To keep a rover's body level between its two rocking sides, a horizontal bar turns about a vertical axle on the centreline and passes motion from one side to the other. The axle has a 20 mm shank, a 30 mm hexagon head above the bar and a 26 mm collar below, which clamp the bar so that both turn together.

From the axle's centre, a rod with a ball end is bolted on top at 520.5 mm to each side with an M12 screw. The balls sit 13 mm above the bar. Each rod pushes or pulls with up to 0.83 kN, square to the bar, which swings about 12 degrees each way. The rods lie level at mid-swing; at full swing one of them slopes 5 degrees down from the bar. Turbine blades turn close beside it, from 108 mm above the bar's underside upward. It is out in the snow at -35 °C, and two are made a year.

Nearly all the load runs level, along the bar's broad faces, so a flat plate on its broad side is the simple answer: 6061, 60 mm wide and 20 thick.

At the axle the moment is 0.83 kN x 520.5 mm = 432 N m. With the 20 mm hole taken out, the section modulus is 11,600 mm³ and the stress 37 MPa. The width does that work. At full swing the sloping rod also bends the bar up or down, with 0.83 kN x sin 5° = 72 N: 37 N m on 2,670 mm³, or 14 MPa more. The 51 MPa in all is about a fifth of the 240 MPa at which 6061-T6 yields. The thickness gives the axle and the screws a long seat, and resists the twist from balls that stand above the plate.

The ends are rounded to 30 mm about the screws, for an overall length of 1,101 mm. The outline is laser-cut. The 20 mm centre hole and the two of 12.5 mm are drilled and reamed in a jig, then both faces are chamfered and painted.

The model, in build123d:

```python
"""Balance bar."""

from math import acos, atan2, cos, hypot, sin
from build123d import *

CLEAR = {3: 3.4, 4: 4.5, 5: 5.5, 6: 6.6, 8: 9, 10: 11, 12: 12.5}
B6004 = (20, 42, 12)
ROCKER_Y = 500
UPRIGHT_T = 15
BAR_W = 60
BAR_T = 20
BALL_RISE = 13
ROD_Y = ROCKER_Y + UPRIGHT_T / 2 + BALL_RISE
DOWN = (Align.CENTER, Align.CENTER, Align.MAX)


def belted(*discs):
    """The outline of a belt round discs (x, y, radius), taken anticlockwise; a radius of 0 is a corner."""
    touches = []
    for (x0, y0, r0), (x1, y1, r1) in zip(discs, discs[1:] + discs[:1]):
        out = atan2(y1 - y0, x1 - x0) - acos((r0 - r1) / hypot(x1 - x0, y1 - y0))
        touches.append([(x + r * cos(out), y + r * sin(out)) for x, y, r in ((x0, y0, r0), (x1, y1, r1))])
    with BuildSketch() as outline:
        with BuildLine():
            for k, (start, end) in enumerate(touches):
                Line(start, end)
                if discs[(k + 1) % len(discs)][2]:
                    TangentArc(end, touches[(k + 1) % len(discs)][0], tangent=Vector(end) - Vector(start))
        make_face()
    return outline.sketch


def top(z):
    return Plane.XY.offset(z)


def drill(face, points, d, depth):
    with Locations(face), Locations(*points):
        Cylinder(d / 2, depth, align=DOWN, mode=Mode.SUBTRACT)


CENTRE = [(0, 0)]

with BuildPart() as bar:
    extrude(belted((-ROD_Y, 0, BAR_W / 2), (ROD_Y, 0, BAR_W / 2)), BAR_T)
    drill(top(BAR_T), CENTRE, B6004[0], BAR_T)
    drill(top(BAR_T), [(-ROD_Y, 0), (ROD_Y, 0)], CLEAR[12], BAR_T)

result = bar.part
```
